We need the upper half of a small drone's fuselage, 100 a year. Datum: middle of the wing's trailing edge, at the height of the elevon hinge, 2 mm above that edge; x left, y aft, z up.

It meets the belly shell at z = 0, where a 14 mm strip bonded inside laps both shells from the nose to the wing roots. Half widths there are 48 at y = -558, 70 at -466 and 80 from -304 to -242, where the wing roots begin to spread. The nose is at y = -594 and the blunt tail at -14. Wing roots join at x = ±101, with their tops at z = 19.

Leave openings for two hatches: 106 wide from y = -490 to -340, and 92 wide from -321 to -108, corners R10. A fin root 19.7 wide enters from the tail to y = -97.85, and needs a 0.15 glue line round it. An 8.3 sleeve (y = -404) and an 8 peg (y = -432) cross the seam at z = 0.5. A 12 mm button sits at (-26, -90, 39.8), square to the skin. The battery reaches z = 44.

With the belly, it carries a 0.45 kg camera unit at y = -429 through 3 g. Use is outdoors, -10 to 40 °C.

This is a large, thin, double-curved skin. At 100 a year one raised forming tool is enough, so I vacuum-form it from 1.5 mm PC-ABS and rout the openings afterwards. Stretching leaves a wall of at least 1.0 mm, and I count on no more than that.

The sides lean 2 degrees at the seam so that the shell leaves the tool. Tail and wing roots stay open, because other pieces close them. The edge stops 0.075 mm above z = 0, half of the glue line.

The camera unit gives 13 N x 0.32 m, about 4 N m at the wing. A closed 1 mm ring of this size would see about 0.3 MPa. The hatches raise that, but a 19 mm bridge remains between them and ties the two sides together.

The sleeve and peg holes have 0.2 mm of play and are cut across the seam, so both parts can be lined up on them.

The part in CadQuery (millimetres):

```python
"""Back shell."""

import math
import cadquery as cq

SHELL = 1.0
BOND = 0.15
FULLNESS, DRAFT = 0.66, 2  # of the fuselage's section, where 0.55 is an ellipse; its lean at the seam
FUSELAGE = [  # y, half width, belly, back
    (-594, 4, -5.5, 2), (-592.5, 12, -11, 6.5), (-588, 23, -18, 14), (-578, 35, -26, 24), (-558, 48, -36, 36), (-518, 61, -48, 50), (-466, 70, -56, 59),
    (-390, 77, -60, 65), (-304, 80, -60, 66), (-228, 80, -59, 63), (-153, 75, -54, 55), (-90, 64, -43, 42), (-10, 41, -20, 21)]
TAIL_Y = -14  # blunt end of the body
DECK_TOP, DECK_BOTTOM = 19, -16  # of the flat tail that holds the servos
NOSE_HATCH, MAIN_HATCH = (-490, -340, 53), (-321, -108, 46)  # from y, to y, half width
HATCH_CORNER = 10
FIN_SLOT = (20, -98)
FIT = 0.2  # play of bonded spigots and spars
ROOT_X = 101
CANARD_PEG = (83, -432, 0.5)
PEG_D = 8
FLARE = [(124, -205, -140, 15.6, -174, -7.5), (111, -209, -144, 17, -172, -8.8), (ROOT_X, -214, -148, 19, -170, -10.8)]  # x, nose y, crest y and z, belly y and z
FAIRING = [FLARE[-1], (91, -223, -153, 22.5, -169, -14.5), (82, -238, -160, 27, -168, -19.5), (74, -255, -166, 32, -168, -25.5), (64, -268, -170, 39, -168, -34),
           (50, -274, -170, 45, -168, -42), (32, -275, -170, 47, -168, -45), (12, -275, -170, 47, -168, -45)]
CANARD_SPAR = (-404, 0.5, 200)
CANARD_SLEEVE = (8.3, 72)  # a canard's pilot in the shells: diameter, x of its inner end
BUTTON_AT, BUTTON_FACING, BUTTON_D = (-26, -90, 39.8), (-0.19, 0.24, 0.95), 12


def outline(x, *spans):
    """A closed section across the span at x, from the control points (y, z) of its curves; gaps between them are straight."""
    edges = []
    for span, following in zip(spans, (*spans[1:], spans[0])):
        edges.append(cq.Edge.makeBezier([cq.Vector(x, y, z) for y, z in span]))
        if math.dist(span[-1], following[0]) > 1e-6:
            edges.append(cq.Edge.makeLine(cq.Vector(x, *span[-1]), cq.Vector(x, *following[0])))
    return cq.Wire.assembleEdges(edges)


def leading_edge(nose, z, crest, top, belly, bottom):
    """The two curves of an aerofoil's nose: from the belly to the nose, and on to the crest."""
    return ([(belly, bottom), (nose + 0.3 * (belly - nose), bottom), (nose, z + 0.6 * (bottom - z)), (nose, z)],
            [(nose, z), (nose, z + 0.55 * (top - z)), (nose + 0.35 * (crest - nose), top), (crest, top)])


def run_out(y0, z0, y1, z1):
    """The curve from an aerofoil's thickest place to its tail."""
    return [(y0, z0), (y0 + 0.35 * (y1 - y0), z0), (y0 + 0.7 * (y1 - y0), z1 + 0.35 * (z0 - z1)), (y1, z1)]


def aerofoil(x, nose, crest, top, belly, bottom, tail):
    """tail: its y, and the heights of its upper and lower edge."""
    return outline(x, *leading_edge(nose, 0, crest, top, belly, bottom),
                   run_out(crest, top, tail[0], tail[1]), run_out(belly, bottom, tail[0], tail[2])[::-1])


def slopes(rows):
    """How fast each of a row's sizes changes with its first one."""
    return [[(v - u) / (b[0] - a[0]) for u, v in zip(a, b)] for a, b in zip([rows[0], *rows], [*rows[1:], rows[-1]])]


def fuselage(wall=0):
    wires = []
    for (y, half, belly, back), rates in zip(FUSELAGE, slopes(FUSELAGE)):
        lean = math.atan((rates[1] + rates[3]) / 2)
        y, inset = y + wall * math.sin(lean), wall * math.cos(lean)
        halves = []
        for side, high in ((1, back - inset), (-1, belly + inset)):
            wide = side * (half - inset)
            rise = 6 * FULLNESS * high
            draw = rise * math.tan(math.radians(DRAFT))
            halves.append(cq.Edge.makeSpline(
                [cq.Vector(wide, y, 0), cq.Vector(0, y, high), cq.Vector(-wide, y, 0)],
                tangents=[cq.Vector(-draw, 0, rise), cq.Vector(-6 * FULLNESS * wide, 0, 0), cq.Vector(-draw, 0, -rise)],
                parameters=[0, 0.5, 1],
                scale=False,
            ))
        wires.append(cq.Wire.assembleEdges(halves))
    return cq.Solid.makeLoft(wires)


def wing_fairing(wall=0):
    """The blend from the fuselage to the left wing's root; at the rear it is the flat tail."""
    wires = []
    for (x, nose, crest, top, belly, bottom), rates in zip(FAIRING, slopes([FLARE[-2], *FAIRING])[1:]):
        nose, top, bottom = (v + way * wall * math.hypot(1, rates[k]) for v, way, k in ((nose, 1, 1), (top, -1, 3), (bottom, 1, 5)))
        wires.append(aerofoil(x, nose, crest, top, belly, bottom, (TAIL_Y + 2, DECK_TOP - wall, DECK_BOTTOM + wall)))
    return cq.Solid.makeLoft(wires)


def hull(wall=0):
    fairing = cq.Workplane(obj=wing_fairing(wall))
    return cq.Workplane(obj=fuselage(wall)).union(fairing).union(fairing.mirror("YZ"))


def hatch_opening(hatch):
    """A hatch's outline from above, cut upward."""
    return (
        cq.Workplane("XY", origin=(0, hatch[0], 0))
        .box(2 * hatch[2], hatch[1] - hatch[0], 99, centered=(True, False, False))
        .edges("|Z")
        .fillet(HATCH_CORNER)
    )


def cross_hole(y, z, d):
    """A round hole across the whole body."""
    return cq.Workplane("ZY", origin=(ROOT_X, 0, 0)).moveTo(z, y).circle(d / 2).extrude(2 * ROOT_X)


# The fuselage's skin above the seam, open at the tail and at the wings' roots
above_seam = cq.Workplane("XY", origin=(0, -600, BOND / 2)).box(  # a bonded seam along each side
    2 * ROOT_X - BOND, TAIL_Y + 600, 99 - BOND / 2, centered=(True, False, False)
)
fin_slot = (
    cq.Workplane("XY", origin=(0, FIN_SLOT[1] / 2 + 10, 0))
    .slot2D(20 - FIN_SLOT[1], FIN_SLOT[0], 90)
    .extrude(99)
)
shell = (
    hull()
    .intersect(above_seam)
    .cut(hull(SHELL))
    .cut(fin_slot)
    .cut(cross_hole(*CANARD_SPAR[:2], CANARD_SLEEVE[0] + FIT))
    .cut(cross_hole(*CANARD_PEG[1:], PEG_D + FIT))
)

for hatch in (NOSE_HATCH, MAIN_HATCH):
    shell = shell.cut(hatch_opening(hatch))

button_hole = (
    cq.Workplane(cq.Plane(origin=BUTTON_AT, normal=BUTTON_FACING))
    .workplane(offset=3)
    .circle((BUTTON_D + FIT) / 2)
    .extrude(-9)
)

result = shell.cut(button_hole)
```
